A robot carries wooden pallets on two steel rails. Painted steel against wood is slippery, so each rail gets a pad on top.

The rail's top is 122 x 1,040 mm. Both ends and one long edge are bent over with an outside radius of 5.7 mm; the other long edge is square. On the centre line, at the middle and 495 mm to either side, there are plastic plugs with heads 20 mm in diameter and 1.5 mm high. They must not touch the pallet, and must come out for service with the pad in place.

One rail carries up to 4.6 kN, spread over the pallet's boards. The load must not slide when the robot brakes at 1.4 m/s². Indoors, dry. The build rate calls for 400 a year.

Braking at 1.4 m/s² asks for a friction of 1.4/9.81 = 0.14, which rubber on wood gives with plenty in hand. The pad is EPDM sheet, laser cut and glued on, so the outline and three holes need no tool.

It measures 108 x 1,026 mm. That stays inside the bent edges, where the flat ends 5.7 mm from the outside, so no rim hangs over a radius and peels. Corners are rounded to 8 mm for the same reason.

At 3 mm thick it stands 1.5 mm above the plugs' heads. The pressure is only about 4,600/(108 x 1,026 x 0.9) = 0.05 MPa, so it hardly compresses and the heads stay clear of the wood. The 22 mm holes leave 1 mm round each head.

CAD program (CadQuery, mm):

```python
"""Grip pad."""

import cadquery as cq

RAIL_W = 122
GRIP_T = 3
RAIL_L = 1040
RAIL_SCREW_Y = (-495, 0, 495)

HOLE_PLUG_HEAD = 20  # head diameter

pad = (
    cq.Workplane("XY")
    .rect(RAIL_W - 14, RAIL_L - 14)
    .extrude(GRIP_T)
    .edges("|Z")
    .fillet(8)
    .faces(">Z")
    .workplane(origin=(0, 0, GRIP_T))
    .pushPoints([(0, y) for y in RAIL_SCREW_Y])
    .hole(HOLE_PLUG_HEAD + 2)
)

result = pad
```
